This piece hangs a microplate gripper on a robot's tool flange. Datum: centre of the tool face; x forward, y left, z up into the wrist, in mm.

- Flange, ISO 9409-1-50-4-M6: 31.5 H7 recess, 6.2 deep; four M6 threads on a 50 circle at 45°; a 6 mm pin at x 25 that stands 5.2 out of the face.
- Gripper's back plate: x 48 to 58, y ±40, standing on z 0. M4 threads in its underside at x 53, y 0 and ±26.
- Gripper case: its rear face is at x 58 and its underside at z -7.
- A cable plate is screwed to the left side, y 40. It has 3.4 holes at x 2 and -11, z -3.5.

Take the load as 1.5 kg, 150 mm ahead of the axis. The gripper must come back to the same place after removal. Yearly need: 600.

A flat plate under the flange and the gripper's back does the job. I mill it from 6061 and paint it black. The top face, pilot, slot and threads are masked: a coat of 0.05 mm would bring the pilot to 31.57 mm, too big for the recess. It is 7 mm thick, flush with the case's underside. Strength doesn't set that: 1.5 x 9.81 x 0.15 = 2.2 N m on the plain 80 x 7 mm section is about 3 MPa. The M6 countersinks do use it. They go 3.7 mm deep and leave 3.3 mm under the heads.

For repeatable fitting, a pilot of 31.47 mm, 3 mm high, centres the plate in the recess. The pin must then only stop it turning, so it enters a slot 6.05 mm wide and 7 mm long that points at the pilot. A round hole would fight the pilot over any error in pitch. The slot is 5.5 mm deep and blind, so its floor keeps the pin from dropping out.

All seven screws are countersunk from below and lie under the surface. Two M3 threads in the left edge take the cable plate. At the rear the outline tapers.

CAD program (OpenSCAD, mm):

```openscad
// Gripper bracket. The origin is the brief's datum, but here x points to the rear and y to the right.

$fn = 96;
eps = 0.01;

fit = 0.03;
lead = 0.5;  // lead-in chamfer
edge = 0.3;  // a countersink's cone starts so far outside the face
pitch = [[2, 0.4], [2.5, 0.45], [3, 0.5], [4, 0.7], [5, 0.8], [6, 1], [8, 1.25]];
clear = [[2, 2.4], [2.5, 2.9], [3, 3.4], [4, 4.5], [5, 5.5], [6, 6.6], [8, 9]];
sunk_head = 2.24;  // ISO 10642 head, in diameters
sink = 0.3;  // a countersunk head lies this far under the face

flange_recess = 31.5;
flange_pcd = 50;
flange_screw = 6;
flange_dowel = 6;

bracket_t = 7;
bracket_half = 40;
bracket_side_end = 17;
bracket_rear = 28;
bracket_rear_half = 22;
bracket_pilot = 3;
bracket_screws = [-26, 0, 26];
bracket_screw = 4;
bracket_slot = 7;
bracket_slot_play = 0.05;
bracket_slot_depth = 5.5;

// the gripper's back plate
back_x = -48;
back_t = 10;

cheek_screws = [-2, 11];
cheek_screw = 3;
cheek_tap = 7.5;

function tap_drill(m) = m - lookup(m, pitch);

// Holes go down from z = 0.
module drilled(d, depth) {
    translate([0, 0, -depth])
        cylinder(d = d, h = depth + eps);
}

// A blind tapped hole, drilled two pitches deeper.
module tapped(m, depth) {
    drilled(m, depth);
    drilled(tap_drill(m), depth + 2 * lookup(m, pitch));
}

// A clearance hole whose countersink takes an ISO 10642 head.
module countersunk(m, depth) {
    r = lookup(m, clear) / 2;
    rim = sunk_head * m / 2 + sink + edge;
    drilled(2 * r, depth + eps);
    translate([0, 0, edge - (rim - r)])
        cylinder(r1 = r, r2 = rim, h = rim - r);
}

module bracket_outline() {
    front = back_x - back_t;
    polygon([
        [front, -bracket_half],
        [bracket_side_end, -bracket_half],
        [bracket_rear, -bracket_rear_half],
        [bracket_rear, bracket_rear_half],
        [bracket_side_end, bracket_half],
        [front, bracket_half]
    ]);
}

module pilot() {
    r = (flange_recess - fit) / 2;
    rotate_extrude()
        polygon([
            [0, -eps],
            [r, -eps],
            [r, bracket_pilot - lead],
            [r - lead, bracket_pilot],
            [0, bracket_pilot]
        ]);
}

// It points at the pilot, so that the pilot alone centres the bracket and the dowel only clocks it. Its floor keeps the dowel in.
module dowel_slot() {
    width = flange_dowel + bracket_slot_play;
    translate([-flange_pcd / 2, 0])
        hull()
            for (side = [-1, 1])
                translate([side * (bracket_slot - width) / 2, 0])
                    circle(d = width);
}

module gripper_bracket() {
    difference() {
        union() {
            translate([0, 0, -bracket_t])
                linear_extrude(bracket_t)
                    bracket_outline();
            pilot();
        }

        for (angle = [45 : 90 : 315])
            rotate([0, 0, angle])
                translate([flange_pcd / 2, 0, -bracket_t])
                    rotate([180, 0, 0])
                        countersunk(flange_screw, bracket_t);

        for (y = bracket_screws)
            translate([back_x - back_t / 2, y, -bracket_t])
                rotate([180, 0, 0])
                    countersunk(bracket_screw, bracket_t);

        translate([0, 0, -bracket_slot_depth])
            linear_extrude(bracket_slot_depth + eps)
                dowel_slot();

        for (x = cheek_screws)
            translate([x, -bracket_half, -bracket_t / 2])
                rotate([90, 0, 0])
                    tapped(cheek_screw, cheek_tap);
    }
}

gripper_bracket();
```
